Main body of an MPO fibre plug. Distances run back from its tip; heights and half-widths from its axis.

- Adapter: takes a 9.7 x 5 mm nose. Two side hooks enter grooves 3 mm high, ride over a 9.54 mm wide ridge and catch at 8 in an 8.44 mm neck ending at 10.8.
- Ferrule: 6.4 x 2.5 mm, sprung forward; its 7 x 3 mm shoulder stops at 5.
- Pin carrier behind it: 7.1 x 3 mm, with a 4.5 mm round spring and its seat behind 21.8. Tweezers reach both sides from 14 to 21.7, 0.4 to 1.5 high.
- Rear insert: 5.7 mm square from 25.9, with side arms 3.4 mm high at half-width 4.4. Their barbs stand 0.55 mm out and catch at 26.9. Pull 60 N.
- Sliding sleeve: bore 9.9 x 6 mm, from 8.3 to 22.5, 2.5 mm travel. Its key is 2.45 mm wide, underside at 2.2. A 2.6 mm window in its flap ends at 20.7; in the opposite wall, a slot as wide runs from 16.4 out through the rear. Two springs press rearward at 22.5, half-width 5.6. It also fits upside down.
- Indoors, flame-retardant; 20,000 yearly.

Thin walls and snaps call for a tough plastic that flows well, so the body is moulded in flame-retardant PA6. Two slides core it from the ends, and two more form the side catches and windows.

A funnel at 5 mm centres the ferrule's shoulder when unmated; in front of it the bore leaves 0.1 mm a side, so the ferrule can float. At the rear, a stepped socket guides the insert, and its barbs catch in side windows: 60 N / (2 x 0.44 x 3.4 mm) = 20 MPa.

Keyway and barb are repeated on both faces, so the sleeve can be turned over. The barbs are 0.8 mm high with a ramp in front and a square face at 20.7 mm. Side lugs at 22.5 mm take the sleeve's springs, and a 12.3 x 7.6 mm collar at 25 mm ends its 2.5 mm travel. PA6 swells in damp air, so the fits need testing there.

The part in FreeCAD (millimetres):

```python
"""MPO housing."""

import FreeCAD as App
import Part
from FreeCAD import Vector
from math import radians, sqrt, tan

DRAFT = 0.5
PLAY = 0.05
FLOAT = 0.1
SLOPE = tan(radians(DRAFT))
OVERTRAVEL = 0.2
EASE = 0.1
MT_W = 6.4
MT_H = 2.5
MT_SEAT = 5
MT_END = 7
MT_SHOULDER = (7, 3)
PIN_HEAD = 0.6
PIN_STROKE = 5.5
KEEPER_T = 0.25
HOLDER_BACK = 0.8
RAIL_X = 3.15
POST_Z = 0.4
CLAMP_FRONT = 0.8
CLAMP_BACK = 0.8
TAB_L = 6.8
TOOTH_L = 1.2
CLAMP_Y = MT_END + PIN_STROKE
KEEPER_Y = CLAMP_Y + CLAMP_FRONT
HEAD_Y = KEEPER_Y + KEEPER_T + PLAY
TAB_Y = HEAD_Y + PIN_HEAD + CLAMP_BACK
TAB_END = TAB_Y + TAB_L
SPRING_Y = TAB_END + PLAY + HOLDER_BACK
NOSE_W, NOSE_H, NOSE_CORNER, NOSE_LEAD, NOSE_END, BODY_H = 9.7, 5, 0.5, 0.3, 12.2, 5.8
RIDGE_W, NECK_W, MPO_CATCH, RIDGE_Y, RIDGE_TOP, NECK_END, HOOK_H = 9.54, 8.44, 8, 5.8, 0.6, 10.8, 3
KEY_W = 2.45
KEYWAY_Z = 2.15
COLLAR_W, COLLAR_H, COLLAR_R, COLLAR_END, HEEL_W, MPO_LENGTH = 12.3, 7.6, 1.8, 30, 10.6, 34
SLEEVE_END = 22.5
SLEEVE_STROKE = 2.5
DETENT_W, DETENT_L, DETENT_H, DETENT_END = 2.4, 1.6, 0.8, 20.7
LUG_H = 1.3
SOCKET_Y = 25.7
CUP = 5.7
PUSH_Y = 30.7
ARM_X = 4.4
ARM_H = 3.4
ARM_CATCH = 26.9
MAIN_SPRING = (4.5, 0.55, 7, 12.6, PUSH_Y - SPRING_Y)  # outer diameter, wire, active coils, free length, fitted length; 9.7 N mated
SPRING_POCKET = MAIN_SPRING[0] + FLOAT


def frustum(front, back):
    """A block between two centred sections, each given as (y, width, height)."""
    y1, w1, h1 = front
    y2, w2, h2 = back
    return Part.makeWedge(-w1 / 2, y1, -h1 / 2, -h2 / 2, -w2 / 2, w1 / 2, y2, h1 / 2, h2 / 2, w2 / 2)


def rounded_block(w, h, r, start, end):
    """A centred block from y = start to y = end, its long edges rounded."""
    block = Part.makeBox(w, end - start, h, Vector(-w / 2, start, -h / 2))
    return block.makeFillet(r, [e for e in block.Edges if e.BoundBox.YLength > (end - start) / 2])


def taper_bore(d, narrow, mouth):
    """A core pin's hole, d across at y = narrow and wider toward y = mouth."""
    length = mouth - narrow
    return Part.makeCone(d / 2, d / 2 + SLOPE * length, length, Vector(0, narrow, 0), Vector(0, 1, 0))


def drafted_room(w, h, narrow, mouth):
    """A core's pocket, w by h at y = narrow and wider toward y = mouth."""
    grow = 2 * SLOPE * abs(mouth - narrow)
    return frustum(*sorted([(narrow, w, h), (mouth, w + grow, h + grow)]))


def mpo_nose_room():
    return drafted_room(MT_W + 2 * FLOAT, MT_H + 2 * FLOAT, MT_SEAT - 2 * EASE, 0)


def mpo_rear_room():
    pocket = [s + 2 * FLOAT for s in MT_SHOULDER]
    # a funnel leads the ferrule in and centres its shoulder
    entry = (MT_SEAT - 2 * EASE, MT_W + 2 * FLOAT, MT_H + 2 * FLOAT)
    seat = (MT_SEAT, *MT_SHOULDER)
    room = frustum(entry, seat)
    parts = [
        frustum(seat, (MT_SEAT + EASE, *pocket)),
        drafted_room(*pocket, MT_SEAT + EASE, MPO_LENGTH),
        taper_bore(SPRING_POCKET + FLOAT, TAB_END - OVERTRAVEL, MPO_LENGTH),
    ]
    for size in ((CUP + PLAY, CUP + PLAY), (2 * (ARM_X + FLOAT), ARM_H + 2 * FLOAT)):  # the rear insert's socket
        parts.append(drafted_room(*size, SOCKET_Y, MPO_LENGTH))
    return room.multiFuse(parts)


def mpo_side_room():
    """The adapter hook's groove, ridge and neck, the tweezers' window and the rear insert's window, on the +x side."""
    neck, ridge, out = NECK_W / 2, RIDGE_W / 2, NOSE_W / 2
    outline = [
        (neck, 0),
        (out, 0),
        (out, NECK_END),
        (neck, NECK_END),
        (neck, MPO_CATCH + NOSE_LEAD / 2),
        (ridge, MPO_CATCH - NOSE_LEAD / 2),
        (ridge, MPO_CATCH - NOSE_LEAD / 2 - RIDGE_TOP),
        (neck, RIDGE_Y),
        (neck, 0),
    ]
    groove = Part.Face(Part.makePolygon([Vector(x, y, -HOOK_H / 2) for x, y in outline])).extrude(Vector(0, 0, HOOK_H))
    window_l = PIN_STROKE + 2 * TOOTH_L
    tweezers = Part.makeBox(
        out - RAIL_X, window_l, HOOK_H / 2 - POST_Z, Vector(RAIL_X, TAB_END - window_l, POST_Z)
    )
    push_h = ARM_H + 2 * FLOAT
    push = Part.makeBox(
        COLLAR_W / 2 - ARM_X, ARM_CATCH - SOCKET_Y, push_h, Vector(ARM_X, SOCKET_Y, -push_h / 2)
    )
    return groove.multiFuse([tweezers, push])


collar = SLEEVE_END + SLEEVE_STROKE
heel = rounded_block(COLLAR_W, COLLAR_H, COLLAR_R, collar, COLLAR_END)

# behind the collar the heel narrows, and its corners keep their radius
taper = frustum(
    (COLLAR_END, COLLAR_W - 2 * COLLAR_R, COLLAR_H),
    (MPO_LENGTH, HEEL_W - 2 * COLLAR_R, COLLAR_H),
)
x, z = COLLAR_W / 2, COLLAR_H / 2
inset = COLLAR_R * (1 - sqrt(0.5))
low_in = Vector(x - COLLAR_R, COLLAR_END, -z)
low_out = Vector(x, COLLAR_END, -z + COLLAR_R)
high_out = Vector(x, COLLAR_END, z - COLLAR_R)
high_in = Vector(x - COLLAR_R, COLLAR_END, z)
flank_wire = Part.Wire([
    Part.Arc(low_in, Vector(x - inset, COLLAR_END, -z + inset), low_out).toShape(),
    Part.LineSegment(low_out, high_out).toShape(),
    Part.Arc(high_out, Vector(x - inset, COLLAR_END, z - inset), high_in).toShape(),
    Part.LineSegment(high_in, low_in).toShape(),
])
flank = Part.Face(flank_wire).extrude(Vector((HEEL_W - COLLAR_W) / 2, MPO_LENGTH - COLLAR_END, 0))
taper = taper.multiFuse([flank, flank.mirror(Vector(0, 0, 0), Vector(1, 0, 0))])

nose = rounded_block(NOSE_W, NOSE_H, NOSE_CORNER, 0, NOSE_END)
nose = nose.makeChamfer(NOSE_LEAD, [e for e in nose.Edges if e.BoundBox.YMax < NOSE_LEAD])
body = rounded_block(NOSE_W, BODY_H, NOSE_CORNER, NOSE_END, collar)
housing = heel.fuse(taper).fuse(body).fuse(nose)

# a barb on each face: the sleeve's flap catches on one or the other
barb_outline = [
    (DETENT_END - DETENT_L, BODY_H / 2),
    (DETENT_END, BODY_H / 2),
    (DETENT_END, BODY_H / 2 + DETENT_H),
    (DETENT_END - NOSE_LEAD, BODY_H / 2 + DETENT_H),
    (DETENT_END - DETENT_L, BODY_H / 2),
]
barb = Part.Face(Part.makePolygon([Vector(-DETENT_W / 2, y, z) for y, z in barb_outline])).extrude(Vector(DETENT_W, 0, 0))
housing = housing.fuse(barb).fuse(barb.mirror(Vector(0, 0, 0), Vector(0, 0, 1)))

# lugs for the sleeve's springs
x, z = (COLLAR_W - LUG_H) / 2, LUG_H / 2
lug_wire = Part.Wire([
    Part.LineSegment(Vector(-x, SLEEVE_END, -z), Vector(x, SLEEVE_END, -z)).toShape(),
    Part.Arc(Vector(x, SLEEVE_END, -z), Vector(COLLAR_W / 2, SLEEVE_END, 0), Vector(x, SLEEVE_END, z)).toShape(),
    Part.LineSegment(Vector(x, SLEEVE_END, z), Vector(-x, SLEEVE_END, z)).toShape(),
    Part.Arc(Vector(-x, SLEEVE_END, z), Vector(-COLLAR_W / 2, SLEEVE_END, 0), Vector(-x, SLEEVE_END, -z)).toShape(),
])
housing = housing.fuse(Part.Face(lug_wire).extrude(Vector(0, SLEEVE_STROKE, 0)))

# a keyway on each face, so that the sleeve can be turned over
keyway_w = KEY_W + 2 * FLOAT
for bottom in (KEYWAY_Z, -KEYWAY_Z - NOSE_H):
    housing = housing.cut(Part.makeBox(keyway_w, NOSE_END, NOSE_H, Vector(-keyway_w / 2, 0, bottom)))

side_room = mpo_side_room()
for room in (mpo_nose_room(), mpo_rear_room(), side_room, side_room.mirror(Vector(0, 0, 0), Vector(1, 0, 0))):
    housing = housing.cut(room)

result = housing.removeSplitter()
Part.show(result)
```
